- Shields a record player's phono stage, which amplifies 5 mV a hundredfold, from hum and a nearby Wi-Fi transmitter.
- Datum: top of the circuit board, centre of the stage; mm.
- Board: 1.6 thick, with eight 1.4 holes in its ground copper at (±21.85, ±10) and (±10, ±18.35). The stage lies inside them.
- Tracks cross the boundary on the board's top and must not be touched.
- The cartridge's plug goes in from above after the screen is fitted: five pins in a row along X, 1.5 apart, centred at (−14, 12.5), plug 11 high.
- The wooden deck is 13.4 above the board, and the arm's wires pass between.
- Good electrical contact to ground all round; 10,000 a year, indoors.

I make a five-sided can from 0.3 mm DC01 steel, tinned so that it solders. It is blanked as a flat cross and its four walls are folded down. The walls stop 1 mm short of each corner, so they never meet and need no seam.

The eight ground holes set the plan, 44 x 37 mm outside. At each hole a 1 mm prong passes through the board and stands out 1 mm below for the solder. Above it a 2.2 mm wide foot, too wide for the hole, rests on the board and holds the wall's edge 0.5 mm up, clear of the tracks.

At 8 mm high the can leaves 5.4 mm under the deck for the arm's wires. An 11 x 6 mm window lets the plug through, with 2.5 mm beyond the end pins, and there is a 3 mm vent in the middle of the roof.

CAD program (CadQuery, mm):

```python
"""Phono screen."""

import cadquery as cq

screen_size = (44, 37)
screen_h = 8
screen_t = 0.3
screen_corner = 1
screen_gap = 0.5
window_at, window_size, vent_d = (-14, 12), (11, 6), 3  # for the arm's plug
prong_pitch = 20
prong_w = 1
prong_l = 2.6
prong_foot = 2.2
screen_prongs = [(i * x / 2, j * y / 2) for x, y in ((screen_size[0] - screen_t, prong_pitch), (prong_pitch, screen_size[1] - screen_t)) for i in (-1, 1) for j in (-1, 1)]


def block(length, width, z0, z1):
    return cq.Workplane("XY", origin=(0, 0, z0)).box(length, width, z1 - z0, centered=(True, True, False))


def channel(span, width):
    length = width - 2 * screen_corner
    outer = block(span, length, screen_gap, screen_h).edges("|Y and >Z").fillet(2 * screen_t)
    inner = block(span - 2 * screen_t, length, screen_gap, screen_h - screen_t).edges("|Y and >Z").fillet(screen_t)
    return outer.cut(inner)


body = channel(*screen_size).union(channel(*screen_size[::-1]).rotate((0, 0, 0), (0, 0, 1), 90))

prong = block(prong_foot, screen_t, 0, screen_gap).union(block(prong_w, screen_t, -prong_l, 0))
for x, y in screen_prongs:
    angle = 90 if abs(x) > abs(y) else 0
    body = body.union(prong.rotate((0, 0, 0), (0, 0, 1), angle).translate((x, y, 0)))

vent = cq.Workplane("XY", origin=(0, 0, screen_h)).circle(vent_d / 2).extrude(-screen_t)
window = (
    cq.Workplane("XY", origin=(*window_at, screen_h))
    .rect(*window_size)
    .extrude(-screen_t)
    .edges("|Z")
    .fillet(screen_corner)
)

result = body.cut(vent).cut(window)
```
